Branches that brush past a sprayer's lowest spray bar should slide off this guard instead of catching its four nozzles. Heights count from the lowest nozzle and widths from the bar's axis: two steel straps, 30 mm wide, stand at 2 and 388 mm, each with M6 bolts at 105 and 180 mm; a cable duct on the same straps ends at 83 mm, the nozzles follow at 127 mm pitch with their tips at 198 mm, and their 60 mm hoods lie 16 mm behind the straps' front face. A branch may push with 200 N without lasting damage, in sun, frost and spray, and 240 guards are needed a year.

A guard that gives way and springs back suits this job better than metal, which would stay bent. Black HDPE sheet is slippery, tough in frost and proof against the chemicals, and a router cuts it without tooling.

The sheet is 111 × 500 mm, from just outside the cable duct to the nozzle tips. The span between the straps is 386 mm. A 200 N push in the middle, spread over the width, gives 19.3 N m and 10.4 MPa at 10 mm thickness. At 8 mm it would be 16 MPa, still below the yield of about 25.

That yield is for a cool sheet, though. In the sun black HDPE can reach 60 °C, where it yields at about 12 MPa, so an 8 mm sheet would be overstressed by a third on a hot day. The 10 mm sheet bears the push then too, and the 25 mm long bolts still reach through their nuts.

It does bend: 7 mm if the bolts hold its ends stiffly, and up to four times that if they don't. Drawn up lightly, as the growth below asks, they hold them only partly, so it will be more than 7 mm. Hot, it bends more than twice as far. It may therefore touch a hood, and this needs a test.

The outer corners have a 22 mm radius so that twigs slip off. The M6 bolts need room for the plastic's growth in the sun. Warmed by 40 °C, the sheet grows about 2.8 mm between the straps; round 7.6 mm holes at both would give 1.6 mm, or 2.2 mm with the play in the straps' own 6.6 mm holes. The two holes at 388 mm are therefore slots of 7.6 × 11 mm, long in the direction of the guard's length. With the round holes at 2 mm they give 3.3 mm, without the straps' play. All four bolts are drawn up only lightly, with lock nuts, so that the sheet can slide under them; with the lower two tight, the slots alone would give 2.5 mm, which is too little.

The model, in OpenSCAD:

```openscad
// Bottom branch guard.

$fn = 96;

clear_6 = 6.6;
strap_bolt_xs = [105, 180];
shield_t = 10;
shield_x = 87;
shield_slot = 11;
straps = [2, 388];
low = -45;
high = 455;
outer = 198;
outer_r = 22;
inner_r = 6;
hole_d = clear_6 + 1;
eps = 0.1;

module outline() {
    hull() {
        for (y = [low + outer_r, high - outer_r])
            translate([outer - outer_r, y]) circle(outer_r);
        for (y = [low + inner_r, high - inner_r])
            translate([shield_x + inner_r, y]) circle(inner_r);
    }
}

module slot(length, d) {
    hull()
        for (s = [-1, 1])
            translate([0, s * (length - d) / 2]) circle(d = d);
}

// A flat piece about z = 0.
module plate(t) {
    translate([0, 0, -t / 2]) linear_extrude(t) children();
}

difference() {
    plate(shield_t) outline();
    plate(shield_t + 2 * eps)
        for (x = strap_bolt_xs) {
            translate([x, straps[0]]) circle(d = hole_d);
            // slots at the upper strap, for the sheet's growth in the sun
            translate([x, straps[1]]) slot(shield_slot, hole_d);
        }
}
```
